Six of these stand between the two discs of a fan wheel that turns at 2,680 rpm, so we need 120,000 a year. They push the air outward, set the discs' distance and carry the front disc.

Heights are from the back plate's air face, radii from the axis, angles from one radial line against the rotation. The back plate is 2 mm thick and 282 mm across. The front disc is 1.5 mm thick; its air face follows a cone, 88 mm high at 142 mm radius, that rises inward at 10° to 110 mm radius, then curves at 19 mm radius into a 189 mm throat. From 136 mm radius outward it leaves the cone and turns up into a lip of 5 mm radius.

Each disc has three slots per blade, 7.3 × 2.3 mm, long side following the line from slot to slot:

- back: 98.2 mm at 12.6°, 114.8 at 35.6°, 133.3 at 54.5°
- front: 103.5 mm at 21.1°, 116.4 at 37.4°, 130.8 at 52.1°

There is no scroll round the wheel. The joints must not loosen.

Without a scroll the blade should curve backward, and the slots already trail that way. One arc of 148 mm radius passes through all six, so the blade is stamped flat and rolled once. It runs from 93.5 to 140 mm radius, about 125 mm along the arc, and leaves at 25° to the rim.

I use 2 mm aluminium 5052-H32. The blade weighs about 63 g with its centre at 110 mm, so it pulls outward with 0.063 × 281² × 0.110 = 550 N. As a strip between the discs it bends to about 80 MPa, against a yield near 190 MPa.

Three tabs, 7 mm wide, stand on each edge. They pass through the slots and are staked into heads of 8 × 3.8 mm, 1.2 mm high, which can't pull back through. No rivets are needed. The square edges between the tabs rest on the discs and set their distance. Beyond 136 mm radius the front edge keeps to the cone, so at its end it stands 1.6 mm clear of the lip. The front corner of the leading edge, in the throat, is rounded by 4 mm.

CAD program (FreeCAD, mm):

```python
"""Blade after staking, drawn about the wheel's axis; the shroud is the front disc.

z = 0 is the back plate's outer face, 2 mm behind its air face, so heights here are 2 mm more than in the brief.
"""

import FreeCAD as App
import Part
from FreeCAD import Vector
from math import acos, atan2, cos, degrees, radians, sin, sqrt, tan

SHEET, SHROUD_T = 2, 1.5  # blades and back plate, shroud
WHEEL_D = 284
SHROUD_Z, SHROUD_SLOPE = 90, 10  # air side of the shroud's cone, at the rim's radius
THROAT_D, THROAT_Z = 189, 124
THROAT_R = 19  # tight enough to pierce the inner slots along the axis
BLADE_Z = 108
BLADE_CORNER = 4
BLADE_POINTS = (93.5, 1), (118, 38), (140, 59.5)  # radius and angle on the convex face
FRONT_TABS, REAR_TABS = (36, 70, 105), (20, 66, 111)  # from the leading edge
TAB_W = 7
STAKE_L, STAKE_W, STAKE_H = 8, 3.8, 1.2
UP = Vector(0, 0, 1)


def polar(r, angle):
    return Vector(r * cos(radians(angle)), r * sin(radians(angle)), 0)


BLADE_ARC = Part.Arc(*[polar(*p) for p in BLADE_POINTS]).toShape()
BLADE_L, BLADE_R, CENTRE = BLADE_ARC.Length, BLADE_ARC.Curve.Radius, BLADE_ARC.Curve.Center
LEADING = polar(*BLADE_POINTS[0]) - CENTRE
LEADING_ANGLE = atan2(LEADING.y, LEADING.x)

# centre of the throat's rounding, in the section of the shroud
ROUND_X = THROAT_D / 2 + THROAT_R
ROUND_Z = (SHROUD_Z + (WHEEL_D / 2 - ROUND_X) * tan(radians(SHROUD_SLOPE))
           + THROAT_R / cos(radians(SHROUD_SLOPE)))


def round_end(offset):
    """Radius at which the throat's rounding runs into the cone."""
    return ROUND_X - (THROAT_R - offset) * sin(radians(SHROUD_SLOPE))


def shroud_z(r, offset):
    """Height of the shroud's rounding or cone, offset from its air side."""
    if r < round_end(offset):
        return ROUND_Z - sqrt((THROAT_R - offset) ** 2 - (ROUND_X - r) ** 2)
    return SHROUD_Z + (WHEEL_D / 2 - r) * tan(radians(SHROUD_SLOPE)) + offset / cos(radians(SHROUD_SLOPE))


def shroud_form(offset):
    """The ring of space in front of the shroud, offset from its air side."""
    throat, rim, end = THROAT_D / 2 + offset, WHEEL_D / 2, round_end(offset)
    middle = polar(THROAT_R - offset, 225 - SHROUD_SLOPE / 2)
    a = Vector(throat, 0, ROUND_Z)
    b = Vector(end, 0, shroud_z(end, offset))
    c = Vector(rim, 0, shroud_z(rim, offset))
    d = Vector(rim, 0, THROAT_Z)
    e = Vector(throat, 0, THROAT_Z)
    section = Part.Wire([
        Part.Arc(a, Vector(ROUND_X + middle.x, 0, ROUND_Z + middle.y), b).toShape(),
        Part.LineSegment(b, c).toShape(),
        Part.LineSegment(c, d).toShape(),
        Part.LineSegment(d, e).toShape(),
        Part.LineSegment(e, a).toShape(),
    ])
    return Part.Face(section).revolve(Vector(0, 0, 0), UP, 360)


def blade_point(s, depth, z):
    """A point s along the convex face from the leading edge and so deep in the sheet."""
    angle = LEADING_ANGLE + s / BLADE_R
    r = BLADE_R - depth
    return CENTRE + Vector(r * cos(angle), r * sin(angle), z)


def rolled(start, end, bottom, top, margin=0):
    """A piece of rolled sheet, with a margin on both of its faces."""
    outer, inner = -margin, SHEET + margin
    corners = [blade_point(start, outer, bottom), blade_point(start, inner, bottom),
               blade_point(start, inner, top), blade_point(start, outer, top)]
    section = Part.Face(Part.makePolygon(corners + corners[:1]))
    return section.revolve(CENTRE, UP, degrees((end - start) / BLADE_R))


def shroud_space(start, end, offset):
    """Space above a piece of the blade; its floor follows the shroud and is level across the sheet."""
    steps = 50
    along = [start + (end - start) * i / steps for i in range(steps + 1)]
    heights = [shroud_z(blade_point(s, 0, 0).Length, offset) for s in along]
    edges = []
    for depth in (-1, SHEET + 1):
        curve = Part.BSplineCurve()
        curve.interpolate(Points=[blade_point(s, depth, z) for s, z in zip(along, heights)], Parameters=along)
        edges.append(curve.toShape())
    return Part.makeRuledSurface(*edges).extrude(Vector(0, 0, BLADE_Z / 2))


def tab_sides(tabs):
    return [s + side for s in tabs for side in (-TAB_W / 2, TAB_W / 2)]


def blade_sheet(proud):
    """The rolled blade with square edges; its tabs stand so far proud of both discs."""
    sheet = rolled(0, BLADE_L, -proud, BLADE_Z)

    # where the convex face passes from the throat's rounding to the cone
    reach = CENTRE.Length
    turn = acos((round_end(0) ** 2 - reach ** 2 - BLADE_R ** 2) / (2 * reach * BLADE_R))
    cone_start = (atan2(CENTRE.y, CENTRE.x) - turn - LEADING_ANGLE) * BLADE_R

    # the shroud's rounding is above the blade's top at 6 from the leading edge
    stops = sorted([6, cone_start, BLADE_L + 1] + tab_sides(FRONT_TABS))
    for start, end in zip(stops, stops[1:]):
        is_tab = any(start < s < end for s in FRONT_TABS)
        sheet = sheet.cut(shroud_space(start, end, SHROUD_T + proud if is_tab else 0))

    stops = [-1] + tab_sides(REAR_TABS) + [BLADE_L + 1]
    for start, end in zip(stops[::2], stops[1::2]):
        sheet = sheet.cut(rolled(start, end, -TAB_W, SHEET, 1))

    top = [e for e in sheet.Edges if e.BoundBox.ZMin > BLADE_Z - 0.01]
    return sheet.makeFillet(BLADE_CORNER, [min(top, key=lambda e: e.CenterOfMass.y)])


def stake(s, bottom, height):
    """A rounded bar along the axis, around the tab at s."""
    bar = Part.makeBox(STAKE_L, STAKE_W, height, Vector(-STAKE_L / 2, -STAKE_W / 2, 0))
    bar = bar.makeFillet(1, [e for e in bar.Edges if e.BoundBox.ZLength > height - 0.01])
    turn = App.Rotation(UP, degrees(LEADING_ANGLE + s / BLADE_R) + 90)
    return bar.transformed(App.Placement(blade_point(s, SHEET / 2, bottom), turn).toMatrix())


shroud_face, stake_face = shroud_form(SHROUD_T), shroud_form(SHROUD_T + STAKE_H)
stakes = [stake(s, 0, BLADE_Z).common(shroud_face).cut(stake_face) for s in FRONT_TABS]
stakes += [stake(s, -STAKE_H, STAKE_H) for s in REAR_TABS]
blade = blade_sheet(STAKE_H - 0.1).fuse(stakes)

result = blade
Part.show(result)
```
